A standing display figure has two rigid legs, and this is the member that carries each one. 120 a year.

It is welded between two horizontal steel plates. The upper plate's underside is 866 mm above the lower plate's top. The leg leans forward, so its axis is 53 mm further ahead at the top than at the bottom.

The worst load is a 65 N push, forward or back, at the shoulder, 1,235 mm above the lower plate. Both legs share it. The figure shouldn't sway visibly.

The power harness comes up through a 22 mm hole in the lower plate, on the leg's axis. It has to leave toward the front within 55 mm of the upper plate. Its plug, 16 x 8 mm in section, must pass too. The leg's cover leaves 55 mm of width at the ankle.

The harness wants a hollow leg, so I take round steel tube, 30 x 2, which welds readily. Its 26 mm bore passes the plug, and the ankle keeps more than 12 mm free on each side.

Each leg bears 32.5 N × 1,235 mm = 40 N m at its foot. On a section modulus of 1,155 mm³ that is 35 MPa, so strength isn't the limit. Stiffness is: the shoulder moves about 5.5 mm under the push. A 20 x 2 tube would let it move nearly four times as far.

The lean is 3.5 degrees. Both ends are sawn at that angle and parallel, so the tube, 868 mm long on its axis, meets both plates without a gap.

The outlet is a slot of 16 x 40 mm, milled through the front wall only, with its middle 30 mm under the upper plate. With an edge grommet in it, the plug still passes on edge. The push bends the leg far less there than at the foot, and about 10 mm of whole tube remains above the slot for the weld.

CAD program (FreeCAD, mm):

```python
"""Leg tube, drawn upright: z runs up its axis from the lower plate's top, and -y is the front. In place it leans forward by LEG_LEAN.
SOLE_Z (the lower plate's underside), HIP_Z (the upper plate's underside) and the outlet's z are heights above the floor."""

import math
import FreeCAD as App
import Part
from FreeCAD import Vector

SOLE_Z = 208
LEG_TUBE, LEG_LEAN, LEG_OUTLET = (30, 2), 3.5, (1056, 16, 40)  # tube: diameter and wall; outlet: z, width and length of the slot, which passes an XT60 plug on edge
SOLE_T = 12
HIP_Z = 1086


def along_leg(z):
    return (z - SOLE_Z - SOLE_T) / math.cos(math.radians(LEG_LEAN))


def outlet_slot(z, wide, long):
    """An upright slot with round ends, from in front of the tube to its axis."""
    r, half = wide / 2, (long - wide) / 2
    y = -20
    low, high = z - half, z + half
    wire = Part.Wire([
        Part.LineSegment(Vector(r, y, low), Vector(r, y, high)).toShape(),
        Part.Arc(Vector(r, y, high), Vector(0, y, high + r), Vector(-r, y, high)).toShape(),
        Part.LineSegment(Vector(-r, y, high), Vector(-r, y, low)).toShape(),
        Part.Arc(Vector(-r, y, low), Vector(0, y, low - r), Vector(r, y, low)).toShape(),
    ])
    return Part.Face(wire).extrude(Vector(0, -y, 0))


long, mitre = along_leg(HIP_Z), 20 * math.tan(math.radians(LEG_LEAN))
d, wall = LEG_TUBE
column = Part.makeCylinder(d / 2, long + 10, Vector(0, 0, -5))
column = column.cut(Part.makeCylinder(d / 2 - wall, long + 20, Vector(0, 0, -10)))

# both ends are mitred to sit flat on the plates
corners = [(-20, mitre), (20, -mitre), (20, long - mitre), (-20, long + mitre)]
points = [Vector(-20, y, z) for y, z in corners]
between_plates = Part.Face(Part.makePolygon(points + points[:1])).extrude(Vector(40, 0, 0))
column = column.common(between_plates)

outlet_z, outlet_wide, outlet_long = LEG_OUTLET
column = column.cut(outlet_slot(along_leg(outlet_z), outlet_wide, outlet_long))

result = column
Part.show(result)
```
